- Lays five separate sheets of gas on a 200 mm wafer: vapour in the middle, then nitrogen, then ozone on both outer sides. The gases may not mix inside.
- Datum: middle of the length, heights measured down from the cover's underside, which closes the top.
- Five metering tubes, 6.3 mm in diameter, run lengthwise and are held in end caps: vapour at y = 0, 9.5 down; nitrogen at y = ±9.5, 20 down; ozone at y = ±9.5, 35 down. Gas needs 1.4 to 1.8 mm of room round each.
- Gas leaves 53 down, through a gap 14 mm wide between shield boxes whose tops are 48 down.
- Two 6.35 mm water tubes, bent to a 12 mm radius, drop through the cover at x = ±110, y = ±20.8 and run 40 down. They remove 600 W.
- A temperature probe comes down through a 3.3 mm hole in the cover at x = -22, y = -18.5.
- It is lowered through an opening 278 x 50 mm; the pieces at its two ends take 36 mm of that length.
- 120 a year.

Solid metal between the gases needs no seals, so everything is cut from one bar of 316L: 240 x 48 x 46 mm, with a nose 13 mm wide and 7 mm deep that enters the shield gap with 0.5 mm a side.

The bores are gun drilled at 9.5 mm, which leaves 1.6 mm round each tube. The slots are wire eroded, 0.8 mm wide, because the deepest runs 39 mm from its bore. Bores and slots go right through, as both processes want, and are closed by the end caps.

The outer slots leave their bores at 45° and then drop straight, 2 and 4 mm from the middle. That brings the sheets close together with 1.2 mm walls between them.

A milled groove in each side takes the water tube for brazing and stays 3.3 mm clear of the ozone bore. The probe's well is 30 mm deep. Dowel holes of 3 mm in the top and ends place the cover and caps.

The part in CadQuery (millimetres):

```python
"""Injector block. Five gas bores, each with a slot to the underside, and a groove for a cooling tube in each side.

z points up from the underside beside the nose, which lies 46 below the cover's underside.
"""

import math

import cadquery as cq

BLOCK_L, BLOCK_W, BLOCK_H, BLOCK_Z = 240, 48, 46, 11
NOSE_W, NOSE_H = 13, 7  # the nose brings the slots within 7.5 of the wafer
BORE_D, SLOT_W = 9.5, 0.8
PAIR_Y, VAPOUR_H, SEPARATOR_H, OZONE_H = 9.5, 36.5, 26, 11
SEPARATOR_OUT, OZONE_OUT = 2, 4  # where the slots leave the underside
BORES = [(0, VAPOUR_H, 0), *[(s * PAIR_Y, h, s * out) for h, out in ((SEPARATOR_H, SEPARATOR_OUT), (OZONE_H, OZONE_OUT)) for s in (-1, 1)]]
SLIP_D = 6.45
DOWEL_D = 3
DOWEL_HOLE = 5.5
CAP_DOWELS, COVER_DOWELS = [(-14.5, 39), (14.5, 39)], [(-80, -18), (80, 18)]
WELL_D, WELL_H = 3.3, 30  # the probe reads the block beside the ozone bore
LINE_R = 12
PROBE_PORT = (-22, -18.5)
COOL_X = 110
COOL_Y = 20.8
COOL_H = 6
STUB_Z = 85
UP = (True, True, False)


def slot_line(y, h, out):
    """A slot leaves its bore at 45 degrees and then falls straight to the underside."""
    return [(y, h), (out, h - abs(y - out)), (out, -NOSE_H)] if y else [(0, h), (0, -NOSE_H)]


nose = cq.Workplane("XY", origin=(0, 0, -NOSE_H)).box(BLOCK_L, NOSE_W, NOSE_H, centered=UP)
block = cq.Workplane("XY").box(BLOCK_L, BLOCK_W, BLOCK_H, centered=UP).union(nose)

for y, h, out in BORES:
    block = block.cut(cq.Workplane("YZ").center(y, h).circle(BORE_D / 2).extrude(BLOCK_L / 2, both=True))
    corners = slot_line(y, h, out)
    for a, b in zip(corners, corners[1:]):
        slot = (
            cq.Workplane("YZ")
            .center((a[0] + b[0]) / 2, (a[1] + b[1]) / 2)
            .slot2D(math.dist(a, b) + SLOT_W, SLOT_W, math.degrees(math.atan2(b[1] - a[1], b[0] - a[0])))
            .extrude(BLOCK_L / 2, both=True)
        )
        block = block.cut(slot)

for side in (-1, 1):
    path = (
        cq.Workplane("XZ", origin=(0, side * COOL_Y, 0))
        .moveTo(-COOL_X, STUB_Z - BLOCK_Z)
        .lineTo(-COOL_X, COOL_H + LINE_R)
        .tangentArcPoint((-COOL_X + LINE_R, COOL_H), relative=False)
        .lineTo(COOL_X - LINE_R, COOL_H)
        .tangentArcPoint((COOL_X, COOL_H + LINE_R), relative=False)
        .lineTo(COOL_X, STUB_Z - BLOCK_Z)
    )
    groove = (
        cq.Workplane("XY", origin=(-COOL_X, side * (COOL_Y + SLIP_D / 2), STUB_Z - BLOCK_Z))
        .slot2D(2 * SLIP_D, SLIP_D, 90)
        .sweep(path)
    )
    dowels = (
        cq.Workplane("YZ", origin=(side * BLOCK_L / 2, 0, 0))
        .pushPoints(CAP_DOWELS)
        .circle(DOWEL_D / 2)
        .extrude(-side * DOWEL_HOLE)
    )
    block = block.cut(groove).cut(dowels)

top = cq.Workplane("XY", origin=(0, 0, BLOCK_H))
block = block.copyWorkplane(top).pushPoints(COVER_DOWELS).hole(DOWEL_D, DOWEL_HOLE)
block = block.copyWorkplane(top).pushPoints([PROBE_PORT]).hole(WELL_D, WELL_H)

result = block
```
